When a fuse link melts, this spring throws a small lever through 50 degrees to draw the link's cable 17 mm out of its tube; it must give at least 0.4 N m with the lever armed and still 0.1 N m at the end. It sits on bushes 8 mm across around the lever's pivot, the datum, between flanges 17 mm apart. The lever's floor is 7 mm below the pivot, and the fixed body above has a sloping underside that runs from 9 mm up at 3 mm behind the pivot to 20 mm up at 8 mm in front. It stays armed outdoors for years, from -40 to +40 °C, and 30,000 are needed a year.

A torsion spring round the pivot uses the room that is already there. I coil it from 1.8 mm stainless 301 wire, which stands years of rain without a coating that could chip.

The coil is 9 mm inside and 12.6 outside, so it clears the 8 mm bushes and the floor 7 mm below the pivot. A little over seven turns at a pitch of 1.9 mm take up 15.7 mm between the flanges. More turns would make it softer but wouldn't fit. The two straight legs are 12 mm long. One tip rests on the lever's floor and the other on the sloping face above, so neither needs a hook or a hole.

The rate is about 6.8 N mm per degree. Wound up by 72 degrees the spring gives 0.49 N m, and after the 50 degree throw 0.15. The program draws it armed, with 59.4 degrees between the legs. It must be coiled with them 131.4 degrees apart and the coil 9.3 mm inside, because a spring coiled as drawn would give no torque when armed. Armed, the wire is bent to roughly 1,000 MPa at the inside of the coil, so it must be stress-relieved after coiling.

CAD program (FreeCAD, mm):

```python
"""Flipper spring, drawn armed: free, its legs stand 72 degrees further apart. Wound about z, the pivot's axis, with the origin midway along the coil"""

import FreeCAD as App
import Part
from FreeCAD import Vector

COIL_R = 5.4
COIL_WIRE = 1.8
COIL_PITCH = 1.9
COIL_TURNS = 7.5
COIL_LEG = 12
UPPER_SPLAY, LOWER_SPLAY = 56, 3.4
COIL_ANGLE = 360 * COIL_TURNS - UPPER_SPLAY - LOWER_SPLAY
COIL_LENGTH = COIL_PITCH * COIL_ANGLE / 360

coil = Part.makeHelix(COIL_PITCH, COIL_LENGTH, COIL_R)
coil.translate(Vector(0, 0, -COIL_LENGTH / 2))
wire = Part.Circle(Vector(COIL_R, 0, -COIL_LENGTH / 2), Vector(0, 1, 0), COIL_WIRE / 2)
profile = Part.Wire([wire.toShape()])
spring = coil.makePipeShell([profile], True, True)

ends = [f for f in spring.Faces if isinstance(f.Surface, Part.Plane)]
legs = [end.extrude(end.normalAt(0, 0) * COIL_LEG) for end in ends]
spring = spring.multiFuse(legs)

result = spring
Part.show(result)
```
